The servo's connector needs a seal between its flange and the flat end of the aluminium case. It must keep out water to IP67, from -30 to +45 degrees C, and survive being taken apart for repair.

Measure from the connector's centre. The flange is 19.6 x 7.6 with R1.2 corners. The connector's back, 9.4 x 4.8 with R1.6 corners, passes through the middle into the case. On either side, at x = ±7.175, the case has a boss 3.2 wide and 4.8 high with round ends. The flange is screwed down hard on these two bosses, which stand 1.6 proud, so the gap is always 1.6. The screw threads in them are blind. 1,500 servos are built each year.

The bosses fix the gap, so the gasket's free thickness sets the squeeze: 2.0 pressed to 1.6 is 20 per cent, however hard the screws are tightened. Silicone stays soft at -30 degrees C.

One ring goes round everything, 20.2 x 8.2 outside, which is 0.3 beyond the flange all round. Inside are a window of 9.6 x 5.0 for the connector's back and two slots that fit the bosses and hold the gasket in place. The bosses' threads are blind, and the rubber between slots and window stops water that comes in by the flange's screw holes.

That leaves 1.3 mm of rubber at the ends and ribs of only 0.8 between window and slots, in a sheet 2 mm thick. Such ribs would distort under a cutting die, so the gasket is compression moulded. Its outer edges are rounded by 0.7, and the mould parts at mid-thickness, which keeps flash off both sealing faces.

The model, in CadQuery:

```python
"""Gasket. At its free thickness, about its middle plane. It lies round the connector's back and the case's two bosses."""

import cadquery as cq

POST_PITCH = 14.35
BACK_W = 9.4
BACK_T = 4.8
GASKET_W = 20.2
GASKET_T = 8.2
GASKET_R = 1.6
GASKET_FREE = 2
GASKET_EDGE = 0.7
STOP_W = 3.2
STOP_L = 4.8
WINDOW_PLAY = 0.2
WINDOW_R = 1.6


def window(play):
    return (
        cq.Workplane("XY")
        .box(BACK_W + play, BACK_T + play, 2 * GASKET_FREE)
        .edges("|Z")
        .fillet(WINDOW_R)
    )


stops = (
    cq.Workplane("XY")
    .pushPoints([(-POST_PITCH / 2, 0), (POST_PITCH / 2, 0)])
    .slot2D(STOP_L, STOP_W, 90)
    .extrude(GASKET_FREE, both=True)
)

gasket = (
    cq.Workplane("XY")
    .box(GASKET_W, GASKET_T, GASKET_FREE)
    .edges("|Z")
    .fillet(GASKET_R)
    .faces("<Z or >Z")
    .edges()
    .fillet(GASKET_EDGE)
    .cut(window(WINDOW_PLAY))
    .cut(stops)
)

result = gasket
```
